- Closes a pool cleaner's filter basket, and is the handle by which the owner lifts it out and carries it to the bin.
- Datum: centre of the basket's top face; x across, y along, z up (mm).
- Basket: rim 89 × 163 with 14 corners; opening 80 × 154. At both ends three ribs run out to y ±81.3, within x ±5.4, with their undersides at z −10.5.
- Above: two stops of the shut cleaner, at y ±35 and 20 long across, end at z 46.1. The lid must reach them to keep the basket down against 11 N of water.
- Load: a basket full of wet sand, about 25 N.
- It should fit either way round, and open without tools.
- Chlorinated water. 24,000 a year.

The lid is opened every day, so its hooks must flex for years. Polypropylene does that, and it is cheap to mould.

The plate is 2 mm thick and matches the rim. A skirt 7 mm deep drops into the opening with 0.3 mm to spare all round. At each end a hook 30 mm wide and 2 mm thick reaches down past the ribs, and its barb catches about 1 mm under them. Its lower end runs on as a tab for the thumb. Each hook carries half of the 25 N.

The handle is a hollow block in the middle, 26 × 112 mm at its foot and 46 mm high. Its top is 104 mm long, so it meets both stops with 0.1 mm of play. Because it is central, the lid fits either way round. Its sides close in by 5° toward the top, and without a lip the fingers find nothing to hook under. With a friction of 0.3 on wet plastic, 25 N then takes a squeeze of 25 / (2 × (0.3 × cos 5° − sin 5°)) = 59 N, too much to hold as far as the bin. So both long sides have a lip at the top, 88 mm long, 2 mm thick and standing out 6 mm, flush with the top so that the height stays 46 mm.

The mould forms the barbs through windows in the plate above them, so these need no slides; the handle's lips need one on each side. The windows' inner faces and ends lean 3.5°, where the steel shuts.

The model, in CadQuery:

```python
"""Basket lid."""

from math import radians, tan
import cadquery as cq

THIN = 2
DRAFT = 0.6
SHUT_OFF = 3.5  # draft of the windows through which one half of a mould shuts on the other
UP = (0, 0, 1)
DOWN = (0, 0, -1)
OUT = (1, 0, 0)
BASKET = (76, 150, 114)
BASKET_DRAFT = 2
BASKET_RIM = (89, 163)
HANDLE_H = 46
HANDLE_LIPS = (30, 88)  # width over both, and length
HOOK_L = 10.5


def slope(angle):
    return tan(radians(angle))


def both(shape):
    """A feature of one end or side, and the same turned to the other."""
    return shape.union(shape.rotate((0, 0, 0), UP, 180))


def section(w, h, r):
    sketch = cq.Sketch().rect(w, h)
    return sketch.vertices().fillet(r).reset() if r else sketch


def pad(plane, w, h, length, draft=DRAFT, r=0):
    """A rib or pocket, w by h on its plane, that narrows along the plane's normal."""
    less = length * slope(draft)
    start = section(w, h, r)
    end = section(w - 2 * less, h - 2 * less, r - less if r else 0)
    return (
        cq.Workplane(plane)
        .placeSketch(start, end.moved(cq.Location((0, 0, length))))
        .loft(ruled=True)
    )


def level(x, y, z, way=UP):
    return cq.Plane(origin=(x, y, z), xDir=OUT, normal=way)


def basket_handle(t):
    """In the middle, so that lid and basket fit either way round."""
    return pad(level(0, 0, -t), 26 - 2 * t, 112 - 2 * t, HANDLE_H, 5, 11 - t)


def hook_windows():
    """The steel that forms the hooks' barbs comes through the lid."""
    y, z, high = BASKET_RIM[1] / 2 - 0.6, -HOOK_L - 0.2, HOOK_L + THIN + 1
    return both(
        pad(level(0, y + 1, z), 14, 4, high, -SHUT_OFF)
        .intersect(pad(level(0, y - 1, z), 20, 4, high, -1))
    )


w, l, h = BASKET
grow, hook = 2 * h * slope(BASKET_DRAFT), BASKET_RIM[1] / 2 + 0.3
lid = (
    pad(level(0, 0, 0), *BASKET_RIM, THIN, 1, 14)
    .union(pad(level(0, 0, 0), 30, 2 * hook + 4, THIN, 1))
    .union(pad(level(0, 0, 0, DOWN), w + grow - 2 * THIN - 0.6, l + grow - 2 * THIN - 0.6, 7, BASKET_DRAFT, 8 - THIN + grow / 2))
    .cut(pad(level(0, 0, 0, DOWN), w + grow - 4 * THIN - 0.6, l + grow - 4 * THIN - 0.6, 7, -1, 8))
    .union(both(pad(level(0, hook + 1, 0, DOWN), 30, 2, HOOK_L + 8)))
    .union(both(pad(level(0, hook + 0.1, -HOOK_L - 0.2, DOWN), 13, 3.4, 4, 20)))
    .cut(hook_windows())
    .union(basket_handle(0))
    .union(pad(level(0, 0, HANDLE_H - THIN), *HANDLE_LIPS, THIN, DRAFT, 4))  # the fingers hook under them; a slide forms each
    .cut(basket_handle(THIN))
)

result = lid
```
